In a robot arm, each link is centred on its neighbour by a round pilot, and this part sets the angle between the two. It stands in a reamed 6 mm hole at least 10 mm deep in one link and enters an 8 mm hole, 11 mm deep or more, in the other. The holes lie 38 to 65 mm from the pilot's centre, and that distance may be wrong by 0.02 mm. Screws carry the joint's torque. The part must stay in its own link when the joint is parted, yet enter the other by hand, because a bearing may lie behind it. The yearly need is 1,200.

A full round pin would fight the pilot as soon as the hole distance strayed. I therefore mill the head to a diamond that bears only on two lands, 1.6 mm wide, which look along the circle. With a 7.99 mm head in an 8 mm hole, the lands allow about 0.025 mm of stray; a round head would allow 0.005. The play of 0.01 mm at 38 mm radius is 0.26 mrad of angle.

The shank is ground to 6.02 mm and pressed 9 mm into its link. The wider head is the depth stop and stands 10 mm out, which leaves 1 mm under it in the shallowest hole. A 1.2 mm chamfer leads it in by hand. The pin is turned from 42CrMo4, then ground and milled.

The model, in FreeCAD:

```python
"""Dowel 8. After DIN 6321 C."""

import math
import FreeCAD as App
import Part
from FreeCAD import Vector


class Dowel:
    """A diamond pin. Its head stands on z = 0, and bears on two lands that look along y."""
    head = 8
    height = 10
    shank = 6
    depth = 9
    land = 1.6
    lead = 1.2


DOWEL_GRIP = 0.02
DOWEL_PLAY = 0.01
DOWEL_RELIEF = 30


def diamond(pin):
    """The corners of the four flats, clockwise."""
    slope = math.tan(math.radians(DOWEL_RELIEF))
    tip = math.sqrt(pin.head ** 2 - pin.land ** 2) / 2 + pin.land / 2 / slope
    return [(0, tip), (tip * slope, 0), (0, -tip), (-tip * slope, 0)]


pin = Dowel

shank_r = (pin.shank + DOWEL_GRIP) / 2
head_r = (pin.head - DOWEL_PLAY) / 2
edge = min(pin.lead, (head_r - shank_r) / 2)

# Shank, with its lead at the bottom
shank = Part.makeCone(shank_r - pin.lead, shank_r, pin.lead, Vector(0, 0, -pin.depth))
shank = shank.fuse(Part.makeCylinder(shank_r, pin.depth - pin.lead, Vector(0, 0, pin.lead - pin.depth)))

# Head, chamfered below and with its lead on top
head = Part.makeCylinder(head_r, pin.height - edge - pin.lead, Vector(0, 0, edge))
head = head.multiFuse([
    Part.makeCone(head_r - edge, head_r, edge),
    Part.makeCone(head_r, head_r - pin.lead, pin.lead, Vector(0, 0, pin.height - pin.lead)),
])
# Turn the seams to the middle of a flat, where they are cut away
head = head.rotated(Vector(0, 0, 0), Vector(0, 0, 1), DOWEL_RELIEF)

# Four flats
corners = [Vector(x, y, 0) for x, y in diamond(pin)]
flats = Part.Face(Part.makePolygon(corners + corners[:1])).extrude(Vector(0, 0, pin.height))

result = shank.fuse(head.common(flats))
Part.show(result)
```
